This part ties the nut of a ball screw to the slide of a vertical lift. The screw's axis runs 90 mm in front of the slide's face. The nut's body is 40 mm in diameter and enters from below; its flange has six M6 screws on a 51 mm circle. The slide offers four M8 screws from behind, 44 mm apart across and 20 mm apart in height. Weight and acceleration put 2 kN on the nut, upward or downward. Three M8 screws stand lower down: two 42 mm from the screw's axis toward the slide and 32 mm to each side, and one 52 mm from the axis on the side away from the slide. A key must reach them from above past this part. There is 92 mm of width between the rails' carriages, and 90 mm between the uprights on both sides of the screw. 300 are needed each year.

With 2 kN acting 90 mm from the slide, the joint there sees 180 N m. A solid block, 126 x 76 x 40 mm, takes this without welds or gussets. It is milled from 6061-T6, which is light on a moving slide and quick to cut.

The 40 mm height gives the two rows of M8 screws a lever. If the block pivots on its far edge, the more heavily loaded row carries about 2.7 kN a screw, in threads 16 mm deep.

The nut's bore is finished with a boring head, since it sets the screw's line. It has a small lead-in, and six M6 threads 15 mm deep surround it.

Two notches 18 mm wide, open to the sides, let the key down to the two screws on the slide's side. They leave a neck 46 mm wide, where the stress is only 2000 x 42 / (46 x 40² / 6) = 7 MPa. The block ends 16 mm short of the third screw's axis, so the key passes there too.

The part in FreeCAD (millimetres):

```python
"""Nut bracket."""

import math
import FreeCAD as App
import Part
from FreeCAD import Vector

UP = Vector(0, 0, 1)
RIGHT = Vector(1, 0, 0)
PITCH = {2.5: 0.45, 3: 0.5, 4: 0.7, 5: 0.8, 6: 1, 8: 1.25, 10: 1.5, 12: 1.75, 16: 2}
TAP_DRILL = {2.5: 2.05, 3: 2.5, 4: 3.3, 5: 4.2, 6: 5, 8: 6.8, 10: 8.5, 12: 10.2, 16: 14}
EASE = 0.5  # lead-in chamfers
DECK_TOP = 118
AXIS_X = 888
COLUMN = 180
SOLE_T = 15
SOLE_TOP = DECK_TOP + SOLE_T
BUFFER = (20, 15)
SLIDE_Z = SOLE_TOP + BUFFER[1]
SLIDE_T = 20
PAD_T = 12
SLIDE_X = AXIS_X + COLUMN / 2 + PAD_T
SCREW_X = 1100
NUT_Z = 250
NUT_BRACKET = (76, 40)


def polar(r, turn, z=0.0):
    return Vector(r * math.cos(math.radians(turn)), r * math.sin(math.radians(turn)), z)


def grid(xs, ys, z=0.0):
    return [Vector(x, y, z) for x in xs for y in ys]


def both(v, about=0):
    return about - v, about + v


def tapped(m, points, depth, way):
    """Blind tapped holes, each with its tap drill and drill point."""
    r = TAP_DRILL[m] / 2
    drilled = depth + 3 * PITCH[m]
    tools = []
    for p in points:
        thread = Part.makeCylinder(m / 2, depth, p, way)
        drill = Part.makeCylinder(r, drilled, p, way)
        tip = Part.makeCone(r, 0, 0.6 * r, p + way * drilled, way)
        tools.append(thread.fuse([drill, tip]))
    return tools


def access(p):
    """A round-ended slot from p out through the nearer side of the bracket."""
    r = ACCESS_W / 2
    side = math.copysign(1, p.y)
    a, b = p + Vector(-r, 0, 0), p + Vector(r, 0, 0)
    out = Vector(0, side * ACCESS_W, 0)
    wire = Part.Wire([
        Part.LineSegment(a + out, a).toShape(),
        Part.Arc(a, p - Vector(0, side * r, 0), b).toShape(),
        Part.LineSegment(b, b + out).toShape(),
        Part.LineSegment(b + out, a + out).toShape(),
    ])
    return Part.Face(wire).extrude(Vector(0, 0, NUT_BRACKET[1]))


POST_SPOTS = grid([SCREW_X - 42], both(32)) + [Vector(SCREW_X + 52, 0, 0)]
NUT_BOLTS = grid(both(22), both(10, NUT_Z + NUT_BRACKET[1] / 2 - SLIDE_Z))
NUT_SCREWS = [polar(25.5, turn) for turn in (0, 45, 135, 180, 225, 315)]
NUT_REACH, NUT_NOSE, NUT_D = SCREW_X - SLIDE_X - SLIDE_T, 36, 40
ACCESS_W, ACCESS_SPOTS = 18, [p - Vector(SCREW_X, 0, 0) for p in POST_SPOTS[:2]]  # through the bracket, to the two M8 screws under it on the slide's side
NUT_BRACKET_HOLES = tapped(6, NUT_SCREWS, 15, UP) + tapped(8, [Vector(-NUT_REACH, p.x, p.y + SLIDE_Z - NUT_Z) for p in NUT_BOLTS], 16, RIGHT)

bracket = Part.makeBox(NUT_REACH + NUT_NOSE, NUT_BRACKET[0], NUT_BRACKET[1], Vector(-NUT_REACH, -NUT_BRACKET[0] / 2, 0))
for p in ACCESS_SPOTS:
    bracket = bracket.cut(access(p))
bracket = bracket.cut(Part.makeCylinder(NUT_D / 2, NUT_BRACKET[1]))
bracket = bracket.cut(Part.makeCone(NUT_D / 2 + EASE, NUT_D / 2, EASE))
for hole in NUT_BRACKET_HOLES:
    bracket = bracket.cut(hole)

result = bracket.removeSplitter()
Part.show(result)
```
